A seal is wanted between the rear casting of a servo motor and its removable cover, against dust and splashed water or oil.

Seen along the motor's axis, which is the datum:

- Both metal faces are about 129 mm square. Their corners are notched to 42 mm from the middle, with a root radius of about 9.5 mm. The cover's outer corners are rounded to 2.5 mm.
- Both parts are hollow. The cover's rim is 3.3 mm wide and the casting's about 4 mm, and both widen round the screws.
- The casting has a 119 mm bore, in which the cover's lips sit. The seal must stay clear of them.
- Four M4 screws pass through on a 135 mm circle, at 31.5° and every 90° on.
- Metal stops hold the faces 0.8 mm apart.
- The seal may not show outside the cover.
- The cover is opened only for service.
- 6,000 a year.

The stops fix the gap at 0.8 mm, so the thickness follows from the squeeze. A 1 mm sheet is pressed by a fifth, enough to fill small faults in machined faces without heavy screws.

NBR stands the oil found round machines. The part is flat, so a steel-rule die cuts it from sheet, with no mould to pay for.

The outline follows the cover's, 1 mm inside it all round: 126.9 mm square and notched to match, with its outer corners rounded to 2 mm. The opening is 120.4 mm, which keeps the edge 0.7 mm back from the casting's bore and 0.75 mm from the lips. That leaves a band 3.25 mm wide at the middle of each side and 2.1 mm at the notches, its narrowest place. Along the sides the cover's rim presses only 2.3 mm of it. The screw holes are 4.5 mm and lie outside the sealing band, so water that follows a screw does not get in.

Both edges are set back because rubber keeps its volume: a band pressed by a fifth grows a quarter wider. A gasket cut flush with the cover, with a 119.4 mm opening, would spread by about 0.4 mm at each edge. It would show outside the cover and touch the lips, only 0.25 mm away. The narrower band spreads by 0.3 mm at each edge. Beside a screw, the 3.6 mm of rubber between hole and outline grows by 0.9 mm: 0.25 mm of that closes the hole on the screw, and up to 0.7 mm goes outward. So the gasket stays inside the cover's outline and off the lips.

The part in build123d (millimetres):

```python
"""Cover gasket."""

import math
from functools import cache
from build123d import *

SIDE = 130
NOTCH = 42.5  # from the middle to the wall of a corner notch
NOTCH_R = 9
EDGE_R = 1
TIE_PCD = 135
TIE_ANGLE = 31.5
GASKET_T = 1
COVER_INSET = 0.55
GASKET_INSET = COVER_INSET + 1  # the pressed rubber spreads, and may not show outside the cover
COVER_HOLE = 4.5
LIP_BORE = 119  # the rear casting's bore, round the cover's lips


def polar(r, angle):
    return r * math.cos(math.radians(angle)), r * math.sin(math.radians(angle))


TIES = [polar(TIE_PCD / 2, TIE_ANGLE + 90 * k) for k in range(4)]


@cache
def outline(inset=0, corner=EDGE_R):
    """The body's section: a square with its corners notched for the mounting bolts."""
    side, notch = SIDE - 2 * inset, 2 * (SIDE / 2 - NOTCH + inset)
    with BuildSketch() as section:
        Rectangle(side, side)
        with GridLocations(SIDE, SIDE, 2, 2):
            RectangleRounded(notch, notch, NOTCH_R + inset, mode=Mode.SUBTRACT)
        if corner:
            fillet([v for v in section.vertices() if max(abs(v.X), abs(v.Y)) > side / 2 - 0.01], corner)
    return section.sketch


with BuildPart() as gasket:
    with BuildSketch():
        add(outline(GASKET_INSET, 2))
        Circle(LIP_BORE / 2 + 0.7, mode=Mode.SUBTRACT)  # off the lips when pressed
        with Locations(TIES):
            Circle(COVER_HOLE / 2, mode=Mode.SUBTRACT)
    extrude(amount=GASKET_T)

result = gasket.part
```
